- Job: shields one guide rail of a robot's floor track from falling chips, and bears a fitter's step (100 kg).
- Datum: y from the track's centre plane, z from the floor.
- The rail lies at y = 218 to 246. The carriage's edge runs over it, out to y = 268, with its top at z = 326.5. Below z = 360, everything standing on the carriage stays inside y = 192.
- Five ribs, 520 mm apart, support the cover: flat at z = 353 from y = 206 to 267, then sloping to y = 290 at z = 330.
- Two lugs, 1,071.5 mm either side of the cover's middle, have their outer face at y = 290, each with two M6 threads 20 mm apart at z = 257.
- Two covers share 4,470 mm between end plates.
- 480 a year.

The cover has to reach over a moving carriage edge and still carry a person, so its section does the work. I use 2 mm S700MC sheet, laser cut, bent three times and powder coated. The bends' inside radius is 4 mm, twice the thickness, which this steel takes without cracking.

The top lies at z = 355, on the ribs. A 22 mm lip turns down at y = 198, stiffens the free edge and ends 6.5 mm above the carriage. The outer side slopes with the ribs, then drops as a skirt to z = 268.

Between ribs, 1,000 N gives 1,000 × 520 / 4 = 130 N m. The whole section's modulus is about 4,000 mm³, which would mean 32 MPa, but the section is open and twists unless the load stands near the skirt.

A foot on the middle of the flat puts half its load on the lip: 500 × 520 / 4 = 65 N m. The lip and half the flat have only about 260 mm³, so the stress there is 250 MPa, and 500 MPa with all the weight at the lip. DC01 may yield from 140 MPa, so in DC01 the cover would miss the fitter's step: its lip could bend for good. That is why the sheet is S700MC, which yields at 700 MPa, 1.4 times the worst stress. The lip sags about 3 mm at worst and stays clear of the carriage.

Only two 40 mm tabs run on down to the lugs. Their slots are upright, 9 mm long for M6, so the cover settles on its ribs before the screws are tightened. Each cover is 2,233 mm long, which leaves 4 mm over the pair.

The model, in CadQuery:

```python
"""Rail cover, of S700MC sheet: DC01 would yield under a fitter's step."""

import cadquery as cq

CLEAR = {3: 3.4, 4: 4.5, 5: 5.5, 6: 6.6, 8: 9, 10: 11, 12: 13.5, 16: 17.5}  # clearance holes


def row(pitch, count, y=0):
    return [((k - (count - 1) / 2) * pitch, y) for k in range(count)]


def moved(points, dx, dy=0):
    return [(x + dx, y + dy) for x, y in points]


TRACK_L = 4500
END_T = 15
BEAM_L = TRACK_L - 2 * END_T
COVER_T, COVER_R, COVER_IN, COVER_OUT, COVER_TOP, COVER_SHOULDER = 2, 4, 198, 292, 355, 24
COVER_LIP_Z, COVER_SKIRT_Z, COVER_TAB_Z, COVER_TAB_W = 333, 268, 246, 40
COVER_L = BEAM_L / 2 - 2
COVER_SECTION = [(COVER_IN, COVER_LIP_Z), (COVER_IN, COVER_TOP), (COVER_OUT - COVER_SHOULDER, COVER_TOP), (COVER_OUT, COVER_TOP - COVER_SHOULDER), (COVER_OUT, COVER_SKIRT_Z)]
COVER_TABS = row(COVER_L - 90, 2)
COVER_SCREWS, COVER_SCREW_Z, COVER_SLOT_L = row(20, 2), 257, 9
COVER_SKIRT = cq.Plane((0, COVER_OUT, COVER_SCREW_Z), (-1, 0, 0), (0, 1, 0))
COVER_HOLES = [hole for x, _ in COVER_TABS for hole in moved(COVER_SCREWS, x)]


def rounded_outline(corners):
    """A sketch from (x, y, radius) corners."""
    points = [c[:2] for c in corners]
    outline = cq.Sketch().polygon(points + points[:1])
    for x, y, r in corners:
        if r:
            outline.reset().vertices(cq.selectors.NearestToPointSelector((x, y, 0))).fillet(r)
    return outline.reset()


def folded(line, t, r):
    """The section of bent sheet that lies to the right of a line, with inside radius r."""
    ways = [(cq.Vector(b) - cq.Vector(a)).normalized() for a, b in zip(line, line[1:])]
    near, far = [], []
    for point, u, v in zip(line, [ways[0], *ways], [*ways, ways[-1]]):
        turn = u.cross(v).z
        other = cq.Vector(point) + (u + v).cross(cq.Vector(0, 0, 1)) * (t / (1 + u.dot(v)))
        near.append((*point, 0 if abs(turn) < 1e-6 else r if turn > 0 else r + t))
        far.append((other.x, other.y, 0 if abs(turn) < 1e-6 else r + t if turn > 0 else r))
    return rounded_outline(far + near[::-1])


cover = (
    cq.Workplane("YZ")
    .workplane(offset=-COVER_L / 2)
    .placeSketch(folded(COVER_SECTION, COVER_T, COVER_R))
    .extrude(COVER_L)
)
tabs = (
    cq.Workplane("XY", origin=(0, COVER_OUT - COVER_T / 2, COVER_TAB_Z))
    .pushPoints(COVER_TABS)
    .box(COVER_TAB_W, COVER_T, COVER_SKIRT_Z - COVER_TAB_Z, centered=(True, True, False))
)
slots = (
    cq.Workplane(COVER_SKIRT)
    .pushPoints(COVER_HOLES)
    .slot2D(COVER_SLOT_L, CLEAR[6], 90)
    .extrude(-COVER_T)
)

result = cover.union(tabs).cut(slots)
```
